A dust collector's casing is under suction, and its large flat walls need stiffening from inside.

- The wall is 3 mm steel sheet, 1,474 mm wide between the two side walls.
- Stiffeners run across it 722 mm and 1,262 mm above the casing's floor, which is the datum. This part is one of them.
- Suction is up to 3 kPa. The lower stiffener carries a strip of wall 631 mm high along its whole length; a shelf holds the wall beside the upper one for part of its length.
- It lies against the wall, and its ends meet the side walls.
- Fine, dry cutting dust settles on everything inside.
- 48 a year for two walls in each collector.

Treat the stiffener as a beam between the side walls and ignore the sheet's own help. The load is 3 kPa × 631 mm = 1.9 N/mm, and the moment 1.9 × 1,474² / 8 = 0.51 kN m.

A 40 x 40 x 3 box tube with its round corners has a section modulus of about 4,660 mm³, so it sees 110 MPa, less than half the yield of S235. It bows by about 6 mm, which a dust casing tolerates.

Box tube suits the place better than an angle or a flat bar. It is stiff both ways while it is being welded, and it has no open pocket to collect dust.

The tube is sawn square to 1,474 mm. Once it is welded shut, heated air has to get out, so one face has a 6 mm vent at mid-length. That face is fitted downward, where dust can't settle into the tube and the wall doesn't cover the vent.

The part in OpenSCAD (millimetres):

```openscad
// Collector long rib, drawn standing on one end: z runs along it, and its vented -y face looks down in the casing.

$fn = 96;

VENT = 6;  // lets the air out of a tube that is welded shut
CASE_X = [2280, 3760];
CASE_T = 3;
CASE_L = CASE_X[1] - CASE_X[0];
RIB = 40;
RIB_WALL = 3;
eps = 0.01;

module rectangle_rounded(w, h, r) {
    offset(r = r)
        square([w - 2 * r, h - 2 * r], center = true);
}

// Section of a cold-formed box tube, EN 10219.
module hollow(w, h, wall) {
    difference() {
        rectangle_rounded(w, h, 2 * wall);
        rectangle_rounded(w - 2 * wall, h - 2 * wall, wall);
    }
}

w = RIB;
h = RIB;
wall = RIB_WALL;
length = CASE_L - 2 * CASE_T;

difference() {
    linear_extrude(height = length)
        hollow(w, h, wall);
    translate([0, -h / 2 - eps, length / 2])
        rotate([-90, 0, 0])
            cylinder(d = VENT, h = wall + 2 * eps);
}
```
